Splash and dirt get into the rear end of the squeegee arm on our scrubbing robot, where the suction connection sits. Design a cover for it.

The arm is a steel channel, 130 mm wide, with a flat top that ends at each side in a bend of 6 mm outside radius. Datum is the middle of its rear edge, on that top face; forward is positive. The top is cut open from 0 to 14 mm, over 112 mm of width. Outside the arm, a steel yoke stands at each side up to 69.6 mm from centre, with a nut out to 73.6; both end below the top face. A plastic nose cover closes the end from just behind the edge to 11 mm behind it, 1 mm below the top face. A steel saddle lies across the arm from 74.5 mm forward.

When the squeegee is raised, the robot's skirt is 12 mm above the top face. The lift can press the cover against an obstacle with 130 N. 1,500 a year.

Everything to be covered lies below one flat face, so the cover is a flat plate: 3 mm S235, laser cut and welded to the steel arm. It uses 3 of the 12 mm under the skirt.

It is 150 mm wide. That carries it past the nuts at 73.6 mm, so few drips from above land on them. The overhang beyond the arm is 10 mm, or 16 mm from where the flat top ends. The rear edge reaches further still, 20 mm past the front of the cut. Even if the 130 N act at that edge over only 20 mm of length, the stress is 130 × 20 / (20 × 9 / 6) = 87 MPa, against a yield of 235 MPa.

Forward it ends 0.5 mm short of the saddle. Its rear edge is a shallow curve that runs 6 mm past the arm's edge in the middle and laps the nose cover by at least 2 mm across the whole cut. With the same curve 3 mm further forward, the cover would fall short toward the sides: from 48 to 56 mm off centre it would leave a slit up to 1 mm wide ahead of the nose cover, where splash gets into the arm. The corners are rounded by 2 and 3 mm, since hands reach here to take the squeegee off.

The part in FreeCAD (millimetres):

```python
"""Arm cover. X points forward and Z up; the brief's datum lies at X = -280, Y = 0, Z = 151."""

import math
import FreeCAD as App
import Part
from FreeCAD import Vector

SHEET = 3
ARM_Z = 151
SADDLE_X = (-206, -190)


def outline(points, z):
    """A closed outline at height z through corners (x, y, radius)."""
    corners, arcs = [Vector(x, y, z) for x, y, r in points], []
    for k, c in enumerate(corners):
        a = (corners[k - 1] - c).normalize()
        b = (corners[(k + 1) % len(corners)] - c).normalize()
        r, half = points[k][2], a.getAngle(b) / 2
        middle = (a + b).normalize()
        arcs.append((c + a * (r / math.tan(half)), c + middle * (r / math.sin(half) - r), c + b * (r / math.tan(half))))
    edges = []
    for before, arc in zip(arcs[-1:] + arcs, arcs):
        edges.append(Part.LineSegment(before[-1], arc[0]).toShape())
        edges.append(Part.Arc(*arc).toShape())
    return Part.Wire(edges)


# its curved rear edge laps the nose cover across the whole cut
profile = outline([(SADDLE_X[0], -75, 2), (SADDLE_X[0], 75, 2), (-280, 75, 3), (-290, 0, 450), (-280, -75, 3)], ARM_Z)
cover = Part.Face(profile).extrude(Vector(0, 0, SHEET))

result = cover
Part.show(result)
```
